The waving arm of a classroom robot is fixed to the flat outer face of a small nylon servo horn. The horn reaches 18 mm from the shaft and tapers from about 6 to 4.2 mm in width. At the shaft, a screw head 4 mm across stands 0.9 mm above that face and must stay within reach of a screwdriver.

The arm turns from 60° below level ahead to 120° above, and may be set 8.6° low. A 60 mm tyre runs in the same plane, its centre 60 mm below the shaft and 20.4 mm behind it. The joint can stall at 0.15 N m, and a 20 g flag may hang from the tip, up to 55 mm from the shaft. We need 100 a year, for indoor use.

A plain strip is enough: 50 x 9 x 3 mm, laser-cut from MDF. It bonds well with hot-melt, and a broken one costs almost nothing to replace.

The strip begins 4 mm from the shaft, so the screw head stays free with 2 mm to spare, and its tip comes to 54 mm. It overlaps the horn by 14 mm. At 9 mm it is at least 1.5 mm wider than the horn on each side, which gives the glue room to rise round the horn's edge.

In the plane of swing the full stall torque gives 150/(3 x 9²/6) = 3.7 MPa, far below what MDF bears. The flag adds only 0.011 N m. With the horn set 8.6° low, the strip's lower edge still passes the tyre with 6 mm to spare. The weak direction is a sideways knock, where only the 3 mm thickness and the glue resist.

The part in build123d (millimetres):

```python
"""Arm. x = 0 is its inner end, 4 mm from the shaft; z = 0 is the face glued to the horn."""

from build123d import *

T = 3  # MDF
ARM_L = 50
ARM_W = 9

with BuildPart() as arm:
    with BuildSketch():
        Rectangle(ARM_L, ARM_W, align=(Align.MIN, Align.CENTER))
    extrude(amount=T)

result = arm.part
```
